Keep dust and splashed water (IP54) out of the joint between a motor's rear shield and its cover. The cover is a 121 mm disc with four lugs on the diagonals, 34 mm wide and reaching 77 mm from the centre. A spigot on it, with a 0.6 mm fillet at its root, enters a 110 mm recess in the shield. M5 screws pass at (54, 41) and at the three places a quarter turn apart. Mirrored across the diagonal, at (41, 54) and so on, the cover has open M5 threads right through. In the shield's face, under the lugs, the heads of four tie bolts sit in 10.5 mm counterbores at (±45.5, ±45.5); their holes lie outside the motor's other seals, so water may stand in them. The cover's position allows 0.5 mm for the joint. It gets warm, no oil reaches it, and 2,000 are needed yearly.

Both faces are flat and the screws are few, so a soft flat gasket suits better than a cord that would need a groove. There is heat but no oil, which points to EPDM. It is cut from 0.6 mm sheet on a steel-rule die and squeezed to 0.5 mm.

The outline follows disc and lugs, so the cover is supported right out to its screws and doesn't bend there. The opening is 111.2 mm, which keeps the rubber off the spigot's root fillet and leaves a sealing ring almost 5 mm wide. It is narrowest at the tie bolts: their counterbores begin 64.35 - 5.25 = 59.1 mm from the centre, so 3.5 mm of rubber seals there.

Only the four screws get holes, of 5.5 mm. Under the cover's open threads the rubber stays whole and closes them from below.

The model, in build123d:

```python
"""Rear cover gasket."""

from build123d import *

GASKET_FREE = 0.6
CLEAR = {3: 3.4, 4: 4.5, 5: 5.5, 6: 6.6, 8: 9, 10: 11}
BLEND = 0.6
LUG_W = 34
LUG_OUT = 77
LUG_R = 3
LUG_HOLE = (41, 54)  # each lug has a screw on one side of the diagonal and an open thread, at this place, on the other
COVER_D = 121
COVER_PILOT = 110


def pinwheel(x, y):
    return [(x, y), (-y, x), (-x, -y), (y, -x)]


COVER_SCREWS = pinwheel(*LUG_HOLE[::-1])


def lug_cross():
    with BuildSketch() as lugs:
        with PolarLocations(0, 2, 45, 180):
            RectangleRounded(2 * LUG_OUT, LUG_W, LUG_R)
    return lugs.sketch


with BuildPart() as gasket:
    with BuildSketch():
        Circle(COVER_D / 2)
        add(lug_cross())
        Circle(COVER_PILOT / 2 + BLEND, mode=Mode.SUBTRACT)
        with Locations(*COVER_SCREWS):
            Circle(CLEAR[5] / 2, mode=Mode.SUBTRACT)
    extrude(amount=GASKET_FREE)

result = gasket.part
```
